- Covers the cam chamber at the front of a three-jaw gripper and keeps chips off the cam.
- Datum: the floor of its recess in the body, which is 37.6 across and 1 deep. Nothing may stand above the recess.
- Three M3 countersunk screws (90°, head 5.6 across and 1.65 high) enter threads at radius 13.5, at 60/180/300°. The threads are countersunk to 4.8.
- Three jaw pads at 0/120/240°, each 7.95 wide, pass through this level. Their inner ends stand at radius 16.5 when closed and move outward.
- Below the datum the moving jaws come within 0.4 and the cam within 0.5.
- It carries no working load. Dry surroundings, -10 to 60 °C.
- Yearly need: 3,000.

With no load to carry, the plate only has to be flat, thin and rustproof. Sheet of 304 stainless, 1 mm thick, fills the recess exactly. At 3,000 a year a laser cuts the outline without a press tool; the holes are then opened and countersunk in a jig.

The disc is 37.2 across, 0.2 clear of the recess all round. Three notches begin at radius 16.1 and are 8.8 wide. That leaves 0.4 to each closed pad's end and just over 0.4 at its sides, and the pads only move away from there.

The screw heads are taller than the sheet. The holes are therefore 4.9 across, countersunk to 6.3, so that each head's cone passes through into the countersink of the thread below and its top stays flush.

The model, in FreeCAD:

```python
"""End plate."""

import FreeCAD as App
import Part
from FreeCAD import Vector

JAWS = 3
BETWEEN = 180 / JAWS  # from a jaw to the next plate screw
EDGE = 0.3  # edge break
NECK_W = 8
PLATE_D = 37.2
PLATE_T, PLATE_CLEAR = 1, 0.4  # thickness, and room for the jaws
SCREW_R, SCREW_HOLE_D, SCREW_SINK_D = 13.5, 4.9, 6.3
PAD_R, PAD_L = 16.5, 21
Z = Vector(0, 0, 1)


def plate_outline():
    """The end plate, notched for the pads of the closed jaws."""
    disc = Part.Face(Part.Wire(Part.makeCircle(PLATE_D / 2)))
    width = NECK_W + 2 * PLATE_CLEAR
    notch = Part.makePlane(PAD_L, width, Vector(PAD_R - PLATE_CLEAR, -width / 2, 0))
    notches = [notch.rotated(Vector(), Z, i * 360 / JAWS) for i in range(JAWS)]
    return disc.cut(notches).Faces[0]


outline = plate_outline()
plate = outline.extrude(Vector(0, 0, PLATE_T))
corners = [e for e in plate.Edges if abs(e.BoundBox.ZLength - PLATE_T) < 0.01]
plate = plate.makeFillet(EDGE, corners)

sink_depth = (SCREW_SINK_D - SCREW_HOLE_D) / 2  # 90 degree countersink
hole = Part.makeCylinder(SCREW_HOLE_D / 2, PLATE_T, Vector(SCREW_R, 0, 0))
sink = Part.makeCone(SCREW_HOLE_D / 2, SCREW_SINK_D / 2, sink_depth,
                     Vector(SCREW_R, 0, PLATE_T - sink_depth))
screw = hole.fuse(sink)
for i in range(JAWS):
    plate = plate.cut(screw.rotated(Vector(), Z, BETWEEN + i * 360 / JAWS))

result = plate
Part.show(result)
```
